This part bolts a recoil starter to its engine and carries everything inside. Depths run from the mounting face, radii from the crankshaft axis.

- Four M5 screws, 72 mm square.
- Rope reel: 79.5 mm across, bore 17.25 mm, resting at depth 34. Its spring cover, 72 mm across with a 28 mm hole, reaches depth 39.8.
- Cam: bore 13.25 mm, depth 23.4 to 9. Both bores narrow 0.6° a side towards the engine.
- Retaining washer at depth 8.7, on a 4.8 mm thread-forming screw reaching 14.8 mm in.
- Rewind spring: 5 mm strip at depth 34.2 to 39.2, its open hook centred at radius 12.1, 1.45 mm inside radius, pulled anticlockwise seen from the engine.
- Rope: leaves tangentially at radius 32, depth 28.7, through a 7 mm eyelet barrel, clamped 35 to 43.5 mm from the tangent point.

Loads for 10,000 starts: 267 N sideways on the cam at depth 4.5, 180 N on the rope; 500 N on the rope once. Outdoors, with fuel. Room: 100 mm square, 50 deep; rope outlet to radius 70. 200,000 a year.

The hard load is 267 N near the mounting face, on a post that stands up from the floor. I mould housing and post in one piece of PA6-GF30, which is stiff and stands fuel.

The post steps from a 27 mm foot to 17 mm for the reel and 13 mm for the cam, with 0.6° of draft to match the bores. At the upper step it sees 267 × 19.2 / 214 = 24 MPa. The floor is 4 mm against 2.5 mm walls because it holds the post upright, and an R1.5 blend rounds the root. The spring's catch, a round nose cut into the foot, stops above that blend. The post is cored from the back to avoid a thick lump.

The screws stand 50.9 mm out, so the tub wall bends inward past each one. Ledges and 11.6 mm bosses carry the screws up to the face. One slide forms the rope sleeve and its bore; a flat pad inside gives the eyelet something to clamp on.

CAD program (build123d, mm):

```python
"""Housing, lying on its back: z runs up from the outside of the back to the mounting face at z = DEPTH, so a depth in the brief is DEPTH - z."""

import math
from build123d import *

TUB_DRAFT, DRAFT, FINE_DRAFT = 1.5, 1, 0.6  # on the housing's walls, on other walls, on ribs and journals
END_PLAY = 0.3
SPRING_PLAY = 0.1
HOOK_PLAY = 0.2
LEAD_IN_R = 1
SIDE, CORNER_R, WALL = 88, 8, 2.5
DEPTH, BACK_R, LEDGE_T, FLOOR_T = 45, 5, 3.5, 4  # the floor is thicker than the walls, as it holds the post upright
RIM_H, RIM_EDGE_R, LEDGE_EDGE_R = 5, 0.8, 1.5
BOLT_PITCH, BOLT_HOLE_D, BOSS_D = 72, 5.5, 11.6  # mounting face: ISO 273 clearance holes for the engine's four M5 screws
TUB_R, LOBE, LOBE_R = 41.3, (39.5, 24), 6  # the tub's mouth: its radius at the sides and scalloped corners, and the lobes between
EJECTOR_AT, EJECTOR_D, EJECTOR_H = (38.5, 28), 4.5, 0.6
NOSE_ANGLE, NOSE_REACH, NOSE_SIDE, NOSE_W, NOSE_R, NOSE_BLEND_R = 218, 45, 36.5, 26, 6, 2
FOOT_D, FOOT_H, REEL_POST_D, CAM_POST_D, POST_WALL, SHOULDER_R = 27, 11, 17, 13, 3.5, 1.5  # the stepped post
FOOT_CONE = 2  # leads the rewind spring's first turn onto the foot
FOOT_R = 1.5  # blends the foot into the floor all round, below the rewind spring and its catch
PILOT_D, PILOT_DEPTH = 4.2, 16  # for the 4.8 thread-forming screw
EXIT_ANGLE, SLEEVE_D, SLEEVE_END, SLEEVE_EDGE_R = 228, 15.5, 43.5, 1
SEAT_AT, SEAT_W, SEAT_R = 35, 11.5, 5.2  # the pad inside the nose that the eyelet is flared on
EYELET_HOLE_D = 7.1
ROPE_D = 3
REEL_POSE = 1.5
REEL_WALL = 2.2
GROOVE_D = 55
GROOVE_W = 6.2
DRUM_H = 11.8
SKIRT_H = 5.3
DISC_T = 2
DISC_GAP = 0.6
REWIND = dict(t=0.5, w=5, eye=1.7, curl=180, hook=2, tail=10, angle=100,
              radii=[13.8, 13.9, 14.7, 16, 17.5, 19, 20.3, *(21.3 + 0.45 * k for k in range(26))])
REEL_T = GROOVE_W + 2 * REEL_WALL
ROPE_Z, DRUM_Z = FOOT_H + REEL_T / 2, FOOT_H + REEL_T
SHOULDER_Z, DISC_Z = DRUM_Z - END_PLAY, DRUM_Z + DRUM_H + DISC_GAP
POST_H = DISC_Z + DISC_T + END_PLAY  # the cam's hub stands on the drum's floor, so the whole stack has one end play
WRAP_RADII = [(GROOVE_D + ROPE_D) / 2, (GROOVE_D + 3 * ROPE_D) / 2]
EXIT = Rot(Z=EXIT_ANGLE) * Pos(0, -WRAP_RADII[-1], ROPE_Z)
OUTLET = Plane(EXIT * Plane.YZ.location)
UP = (Align.CENTER, Align.CENTER, Align.MIN)


def polar(radius, angle):
    return Vector(radius, 0).rotate(Axis.Z, angle)


def lean(height, draft=FINE_DRAFT):
    return height * math.tan(math.radians(draft))


def eye_at(spring):
    return spring["radii"][0] - spring["eye"]


def groove_r(spring):
    return spring["eye"] + spring["t"] / 2 + HOOK_PLAY


def round_corner(sketch, point, radius):
    fillet(sketch.vertices().sort_by_distance(Vector(point))[0], radius)


def tub_outline(grow=0):
    with BuildSketch() as outline:
        with BuildLine():
            for k in range(4):
                a, b, c = (Vector(p).rotate(Axis.Z, 90 * k) for p in ((LOBE[0], -LOBE[1]), LOBE, LOBE[::-1]))
                ThreePointArc(a, polar(TUB_R, 90 * k), b)
                ThreePointArc(b, polar(TUB_R, 90 * k + 45), c)
        make_face()
        fillet(outline.vertices(), LOBE_R)
        if grow:
            offset(amount=grow)
    return outline.sketch


def square_outline(inset=0):
    with BuildSketch() as outline:
        RectangleRounded(SIDE - 2 * inset, SIDE - 2 * inset, CORNER_R - inset)
    return outline.sketch


def with_nose(outline, inset=0):
    """An outline with the rope nose blended onto its left side."""
    corner = Vector(NOSE_REACH - inset, inset - NOSE_SIDE).rotate(Axis.Z, NOSE_ANGLE)
    with BuildSketch() as joined:
        add(outline)
        with Locations(corner):
            Rectangle(NOSE_W, NOSE_W, rotation=NOSE_ANGLE, align=(Align.MAX, Align.MIN))
        round_corner(joined, corner, NOSE_R - inset)
        for end in (-1, 1):
            round_corner(joined, (inset - SIDE / 2, end * NOSE_W / 2), NOSE_BLEND_R)
    return joined.sketch


def drafted(outline, bottom, top=DEPTH, edge_r=0):
    """The walls of an outline on the mounting face, between two heights, with draft and a rounded lower edge."""
    with BuildPart() as body:
        extrude(Pos(Z=bottom) * outline, top - bottom, dir=(0, 0, 1))
        draft(body.faces().filter_by(Plane.XY, reverse=True), Plane.XY.offset(DEPTH), -TUB_DRAFT)
        if edge_r:
            fillet(body.faces().sort_by(Axis.Z)[0].edges(), edge_r)
    return body.part


ledge, under = DEPTH - RIM_H, DEPTH - RIM_H - LEDGE_T
with BuildPart() as rim:
    add(drafted(with_nose(square_outline()), under))
    add(drafted(with_nose(square_outline(WALL), WALL), under), mode=Mode.SUBTRACT)
    fillet(rim.faces().sort_by(Axis.Z)[-1].edges(), RIM_EDGE_R)
with BuildPart() as seat:
    with BuildSketch(Plane(EXIT).offset(-ROPE_Z)):
        with Locations((SEAT_AT - lean(ROPE_Z), 0)):
            Rectangle(SEAT_W, SEAT_W, align=(Align.MIN, Align.CENTER))
    extrude(amount=ROPE_Z + SEAT_W / 2)
    draft(seat.faces().filter_by(Plane.XY, reverse=True), Plane.XY, FINE_DRAFT)
    fillet(seat.faces().sort_by(Axis.Z)[-1].edges().filter_by(Axis(OUTLET.origin, OUTLET.z_dir)), SEAT_R)
with BuildPart() as sleeve:
    length = SLEEVE_END - SEAT_AT + WALL
    with Locations(OUTLET.offset(SEAT_AT - WALL)):
        Cone(SLEEVE_D / 2 + lean(length), SLEEVE_D / 2, length, align=UP)
    fillet(sleeve.edges().filter_by(GeomType.CIRCLE).sort_by(SortBy.RADIUS)[0], SLEEVE_EDGE_R)
with BuildPart() as housing:
    # tub and rope nose, then the corner ledges and the rim
    add(drafted(with_nose(tub_outline(WALL)), 0, under, BACK_R))
    add(drafted(square_outline(WALL / 4), under, ledge))
    add(sleeve.part)
    add(drafted(tub_outline(), ledge - 2 * LEDGE_EDGE_R), mode=Mode.SUBTRACT)
    fillet(housing.faces().sort_by(Axis.Z)[-1].inner_wires()[0].edges(), LEDGE_EDGE_R)
    add(drafted(with_nose(tub_outline(), WALL), FLOOR_T, edge_r=BACK_R - WALL) - seat.part, mode=Mode.SUBTRACT)
    add(rim.part)
    # the eyelet's hole
    with Locations(OUTLET.offset(SEAT_AT - WALL)):
        Cone(EYELET_HOLE_D / 2 - lean(WALL), EYELET_HOLE_D / 2 + lean(length - WALL), length, align=UP, mode=Mode.SUBTRACT)
    # bolt bosses and ejector pads
    with Locations((0, 0, ledge)):
        with GridLocations(BOLT_PITCH, BOLT_PITCH, 2, 2):
            Cone(BOSS_D / 2 + lean(RIM_H, DRAFT), BOSS_D / 2, RIM_H, align=UP)
            Cylinder(BOLT_HOLE_D / 2, 2 * RIM_H, mode=Mode.SUBTRACT)
        with PolarLocations(0, 4), Locations(EJECTOR_AT, EJECTOR_AT[::-1]):
            Cylinder(EJECTOR_D / 2, EJECTOR_H, align=UP)
    # post: a foot for the rewind spring, a journal for the reel and one for the cam disc
    steps = [(FOOT_D / 2, FLOOR_T, FOOT_H), (REEL_POST_D / 2, FOOT_H, SHOULDER_Z), (CAM_POST_D / 2, SHOULDER_Z, POST_H)]
    with BuildSketch(Plane.XZ) as post:
        Polygon((0, FLOOR_T), *(p for r, z0, z1 in steps for p in ((r, z0), (r - lean(z1 - z0), z1))), (0, POST_H), align=None)
        round_corner(post, (REEL_POST_D / 2, FOOT_H), LEAD_IN_R)
        round_corner(post, (CAM_POST_D / 2, SHOULDER_Z), SHOULDER_R)
        chamfer(post.vertices().sort_by_distance((FOOT_D / 2, FOOT_H))[0], FOOT_CONE)
    revolve(axis=Axis.Z)
    fillet(housing.edges().sort_by_distance((0, FOOT_D / 2, FLOOR_T))[0], FOOT_R)
    # the catch: a pull draws the spring's hook onto a round nose; turned backward, the hook rides out along the flat
    turn, flat = Rot(Z=REWIND["angle"] + REEL_POSE), eye_at(REWIND) - groove_r(REWIND) - HOOK_PLAY
    nose = REWIND["eye"] - REWIND["t"] / 2 - SPRING_PLAY
    with BuildSketch(Plane(turn).offset(FOOT_H - SKIRT_H - SPRING_PLAY)):
        with Locations((flat, nose / 2)):
            Rectangle(FOOT_D / 4, FOOT_D / 2, align=(Align.MIN, Align.MAX))
        with Locations((eye_at(REWIND) + SPRING_PLAY, nose)):
            SlotCenterToCenter(2 * nose, 2 * nose, rotation=90, mode=Mode.SUBTRACT)
    extrude(amount=SKIRT_H + SPRING_PLAY, taper=-FINE_DRAFT, mode=Mode.SUBTRACT)
    with Locations((0, 0, POST_H - PILOT_DEPTH)):
        Cone(PILOT_D / 2 - lean(PILOT_DEPTH), PILOT_D / 2, PILOT_DEPTH, align=UP, mode=Mode.SUBTRACT)
    # the post is cored from the back
    with BuildSketch(Plane(turn)):
        Circle(FOOT_D / 2 - POST_WALL)
        with Locations((flat - WALL, WALL)):
            Rectangle(FOOT_D, FOOT_D, align=(Align.MIN, Align.MAX), mode=Mode.SUBTRACT)
    extrude(amount=FOOT_H - FLOOR_T, taper=DRAFT, mode=Mode.SUBTRACT)
    with BuildSketch():
        Circle(REEL_POST_D / 2 - POST_WALL)
    extrude(amount=POST_H - PILOT_DEPTH - WALL, taper=DRAFT, mode=Mode.SUBTRACT)

result = housing.part
```
